- Outer end of a cart's rocking cross beam, above a swivel unit. 40 a year.
- Datum: the swivel's axis.
- The middle beam is a hollow section, 300 wide and 100 high outside. It joins 400 mm inboard of the axis, with a full-strength weld that can only be reached from outside; a backing plate lies within.
- Below is a slewing-ring pad, 400 mm across, with a tail 300 wide that reaches 360 mm inboard. It is welded on and then milled, on a machine that takes 1600 mm. The whole beam is 3400 long.
- Two upright plates, each 30 thick, are then welded along the beam's underside. They cross the seam, where they are 92 mm deep, and end under the pad's tail, 260 mm inboard of the axis.
- Load: 83 kN upward, at worst 200 mm outboard of the axis.
- The outer end is closed by a plate.

The finished beam won't go on the mill, so this end must be a short piece that is machined with its pad and joined afterwards. I make it 600 long: 400 to the seam, and 200 outboard to cover the pad's full radius.

The worst moment at the seam is 83 kN x 0.6 m = 50 kN m. A 300 x 100 section with a 16 mm wall has 331 cm³, which gives 151 N/mm² with no help from other plates. S355 bears that more than twice over at rest, but its grade doesn't help a weld that sees changing load. A butt weld on a backing that stays in stands a range of about 71 N/mm² for 2 million cycles, so 151 N/mm² for only 2 million x (71/151)³, about 200 000. The seam therefore needs the two plates below it. With them the section has 5480 cm⁴, and its top lies 82 mm from the neutral axis, so the tube's wall sees 75 N/mm² at most. That is good for about 1.7 million full loadings, far more than a cart sees.

The seam has to be welded right through from outside, so the inner end is bevelled 30 degrees all round, leaving a 2 mm root face. With the same bevel opposite, this makes a 60 degree V. The two are tacked 2 mm apart, so that the root melts into the backing; the weld's shrinkage takes up the gap. The weld is ground flush where the plates below cross it. The outer end is sawn square for its closing plate.

The part in build123d (millimetres):

```python
"""Rocker end. The origin is the middle of the tube, 100 inboard of the swivel's axis; z points outboard, x runs across the tube's width."""

import math
from build123d import *

ROCKER_W = 300
ROCKER_H = 100
ROCKER_T = 16
ROCKER_R = 32
ROCKER_END_L = 600  # each end is welded to its pad, milled, and then butt-welded to the beam, as the mill takes 1600
WELD_BEVEL, ROOT_FACE = 30, 2  # that seam is a single V of 60 degrees to ISO 9692-1, welded right through on a backing, and tested by ultrasound
BEVEL_L = (ROCKER_T - ROOT_FACE) * math.tan(math.radians(WELD_BEVEL))
length = ROCKER_END_L
ends = [-1]

with BuildPart() as tube:
    with BuildSketch():
        RectangleRounded(ROCKER_W, ROCKER_H, ROCKER_R)
    extrude(amount=length / 2, both=True)
    for end in ends:
        face = tube.faces().sort_by(Axis.Z)[-1 if end > 0 else 0]
        chamfer(face.edges(), ROCKER_T - ROOT_FACE, BEVEL_L, reference=face)
    with BuildSketch():
        RectangleRounded(ROCKER_W - 2 * ROCKER_T, ROCKER_H - 2 * ROCKER_T, ROCKER_R - ROCKER_T)
    extrude(amount=length / 2, both=True, mode=Mode.SUBTRACT)

result = tube.part
```
